The front cover of our vane vacuum pump carries the rotor's front journal, houses the oil pump and distributes its oil to both journals and the chamber. Positions x/y in mm from the rotor's axis, x right seen from the front, y up; z forward from the chamber.

- Stator behind: ⌀88, bore ⌀51 centred at 0/−5.96; O-ring 74×2; ⌀4 pins ±32/4, tight in the rear bearing plate, free in the stator and standing 6 mm out of it; M6 screws ±31.5/−6.
- Rotor: body ⌀39; steel journal ⌀17.96, ending at z 11, then a 4 mm tongue; 51 N, 1,440 rpm anticlockwise seen from the front.
- Oil rotor: hub ⌀17.97, z 11.5 to 38; disc ⌀34×5.92 with two sprung vanes; 1.05 cm³ a turn. Shaft seal 18×28×6 behind the disc. Lid ⌀53, three M4 on radius 22.5.
- Two valves, ⌀5.5 rubber balls, springs, M8 plugs: one opens at 1.5 bar and stops oil at standstill; one limits the feed to 0.5 bar.
- M4 air orifice into the suction.

The sump lies below; oil reaches 90 °C. 2,000 a year.

Bearing, oil pump and both valves sit close round one shaft, so I put them in one piece and join them by drillings. No pipe can leak or come loose.

It is grey iron, which expands nearly as the steel journal does and hones well. I turn it from continuous-cast bar, drill it, then grind the running face and hone the bearing. An 88 mm flange, 18 mm thick, closes the chamber. A 53 mm boss brings the length to 44 mm. One 18 mm bore guides both the journal and the oil rotor's hub.

The oil chamber is 36.5 mm across and 6 mm deep, set 1.2 mm below the axis. At 1.05 cm³ a turn and 1,440 rpm it delivers 1.5 l/min.

The 1.5 bar ball is pressed shut harder than the atmosphere's 1 bar can push oil towards a vessel under vacuum. The relief ball faces the other way, so outside pressure seats it. A 0.8 mm jet meters oil into the chamber. The pin holes are 4.02 mm, so the cover slides off for service.

CAD program (build123d, mm):

```python
"""Bearing cover."""

from math import cos, radians, sin, tan
from build123d import *

GROOVE_W, GROOVE_DEPTH = 2.6, 1.5  # for O-rings of 2 mm cord
JOURNAL = 18
UNIT_D = 88
COVER_T = 18
COVER_L = 44
BOSS_D = 53
UNIT_RING = 74
UNIT_SCREWS, DOWELS, DOWEL_DEPTH = [(-31.5, -6), (31.5, -6)], [(-32, 4), (32, 4)], 7
DOWEL_SLIP = 4.02  # the cover slides on the dowels, which are tight in the plate
SEAL_D = 28
SEAL_SEAT = 6.5
SEAL_LEAD = (0.4, 1)
OIL_RING = 2
OIL_ROTOR_D = 34
OIL_BORE = 36.5
OIL_OFFSET = 1.2
OIL_DEPTH = 6
KIDNEY_R, KIDNEY_W, KIDNEY_DEPTH, KIDNEYS = 20.5, 8, 3, ((14, 55), (125, 166))
OIL_X, OIL_Y, OIL_Z, OIL_PORT, SUCTION_D, SPOT_Y, SPOT_D, BALL_SEAT = 21, 4, 10, 4.5, 6, 34, 14, 8
FEED_D, JET, JET_D, SPILL_Y = 3.5, (19, 9.5), 0.8, -20.5
OIL_GROOVE = 2.5
DRAIN_DEPTH = 0.5
VENT_DEPTH = 0.2
BALL_PORT = 4
PLUG_THREAD = 10
RELIEF = 2
PITCH = {4: 0.7, 5: 0.8, 6: 1, 8: 1.25}
CORE = {4: 3.3, 5: 4.2, 6: 5, 8: 6.8}
UP = (0, 0, 1)
DOWN = (0, 0, -1)
NEAR = (0, -1, 0)
FAR = (0, 1, 0)
BASE = (Align.CENTER, Align.CENTER, Align.MIN)
CUT = Mode.SUBTRACT


def polar(r, angle):
    return r * cos(radians(angle)), r * sin(radians(angle))


def slope(angle):
    return tan(radians(angle))


OIL_LID_SCREWS = [polar(22.5, a) for a in (90, 210, 330)]
FEEDS = [(Vector(OIL_X, y).normalized() * (JOURNAL + OIL_RING) / 2 + (0, 0, OIL_RING / 2), Vector(OIL_X, y, OIL_Z)) for y in (15, -4)]
SEAL_DRAIN = [polar(r, 170) for r in (SEAL_D / 2 - 2, OIL_ROTOR_D / 2 - 0.4)]  # from the oil pump's seal to its suction side
PRIMING_VENT = [(OIL_X + 1, OIL_Y), (BOSS_D / 2, -10)]  # lets air out of the delivery side, and little oil
VALVE_BORE_L = SPOT_Y - BALL_SEAT - 0.3 * (CORE[8] - BALL_PORT)  # the drill's point cones the seat


def at_z(spots, z):
    return [(u, v, z) for u, v in spots]


def turned(*profile):
    """The outline (r, z) revolved about Z."""
    with BuildPart() as part:
        with BuildSketch(Plane.XZ):
            Polygon(*profile, align=None)
        revolve(axis=Axis.Z)
    return part.part


def pegs(spots, way, d, length, draft=0, mode=Mode.ADD):
    with Locations(*[Plane(spot, z_dir=way) for spot in spots]):
        if draft:
            Cone(d / 2, d / 2 - length * slope(draft), length, align=BASE, mode=mode)
        else:
            Cylinder(d / 2, length, align=BASE, mode=mode)


def holes(spots, way, d, depth, draft=0):
    pegs(spots, way, d, depth, draft, CUT)


def drilled(spot, way, d, depth):
    """A drilling whose point ends in another one."""
    holes([spot], way, d, depth)
    with Locations(Plane(Vector(spot) + Vector(way) * depth, z_dir=way)):
        Cone(d / 2, 0, 0.3 * d, align=BASE, mode=CUT)


def tapped(spots, way, d, depth):
    holes(spots, way, d, depth)
    holes(spots, way, CORE[d], depth + 3 * PITCH[d])


def ring(inside, outside, height):
    return turned((inside / 2, 0), (outside / 2, 0), (outside / 2, height), (inside / 2, height))


def ring_groove(spot, way, bore):
    with Locations(Plane(spot, z_dir=way)):
        add(ring(bore + 2 - GROOVE_W, bore + 2 + GROOVE_W, GROOVE_DEPTH), mode=CUT)


def oil_groove(place, path, depth, width=OIL_GROOVE):
    with BuildPart(mode=Mode.PRIVATE) as groove:
        with BuildSketch():
            for a, b in zip(path, path[1:]):
                SlotCenterPoint((Vector(a) + Vector(b)) / 2, b, width)
        extrude(amount=depth)
    add(place * groove.part, mode=CUT)


def seal_seat(z, way, depth=SEAL_SEAT):
    """Outline (r, z) of a shaft seal's seat from its mouth at z."""
    return [(SEAL_D / 2 + SEAL_LEAD[0], z), (SEAL_D / 2, z + way * SEAL_LEAD[1]), (SEAL_D / 2, z + way * depth)]


def bearing_mouth(z, way):
    return [(JOURNAL / 2 + OIL_RING, z), (JOURNAL / 2 - 0.1, z + way * (OIL_RING + 0.1))]


def bored(outline):
    add(turned((0, outline[0][1]), *outline, (0, outline[-1][1])), mode=CUT)


air = [(-OIL_X, SPOT_Y, OIL_Z)]
with BuildPart() as cover:
    add(ring(JOURNAL, UNIT_D, COVER_T))
    add(ring(JOURNAL, BOSS_D, COVER_L))
    bored(bearing_mouth(0, 1))
    ring_groove((0, 0, 0), UP, UNIT_RING)
    holes(at_z(UNIT_SCREWS, 0), UP, 6.6, COVER_T)
    holes(at_z(DOWELS, 0), UP, DOWEL_SLIP, DOWEL_DEPTH)
    holes(at_z(DOWELS, 0), UP, 3.8, DOWEL_DEPTH + 1)
    # oil pump chamber, its two kidney ports and the seal behind it
    holes([(0, -OIL_OFFSET, COVER_L)], DOWN, OIL_BORE, OIL_DEPTH)
    bored(seal_seat(COVER_L - OIL_DEPTH, -1))
    with BuildSketch(Plane((0, -OIL_OFFSET, COVER_L))):
        for start, end in KIDNEYS:
            SlotArc(Edge.make_circle(KIDNEY_R, start_angle=start, end_angle=end), KIDNEY_W)
    extrude(amount=-KIDNEY_DEPTH, mode=CUT)
    holes([(s * OIL_X, OIL_Y, COVER_L) for s in (1, -1)], DOWN, OIL_PORT, COVER_L - OIL_Z + 1)
    oil_groove(Pos(0, 0, COVER_L - OIL_DEPTH), SEAL_DRAIN, -DRAIN_DEPTH)
    oil_groove(Pos(0, 0, COVER_L), PRIMING_VENT, -VENT_DEPTH)
    tapped(at_z(OIL_LID_SCREWS, COVER_L), DOWN, 4, 8.5)
    # retention valve above, relief valve below
    for s in (1, -1):
        spot, way = (OIL_X, s * SPOT_Y, OIL_Z), (0, -s, 0)
        holes([spot, (-OIL_X, s * SPOT_Y, OIL_Z)], (0, s, 0), SPOT_D, 10)
        holes([spot], way, 8, PLUG_THREAD + 1)
        holes([spot], way, 8.2, RELIEF)
        drilled(spot, way, CORE[8], VALVE_BORE_L)
        drilled(spot, way, BALL_PORT, SPOT_Y - OIL_Y + 1)
    holes([(OIL_X, SPILL_Y, OIL_Z)], UP, BALL_PORT, COVER_T)
    # oil rises from the sump, and air comes down from the silencer nozzle
    drilled((-OIL_X, -SPOT_Y, OIL_Z), FAR, SUCTION_D, SPOT_Y + 9)
    holes(air, NEAR, CORE[4], SPOT_Y)
    holes(air, NEAR, 4, 8)
    holes(air, NEAR, 5, RELIEF)
    # to the journals and the vanes' roots, and by a jet into the shut cell
    for start, end in FEEDS:
        way = (end - start).normalized()
        drilled(start - way * 2, way, FEED_D, (end - start).length + 2)
    holes(at_z([JET], 0), UP, JET_D, OIL_Z)

result = cover.part
```
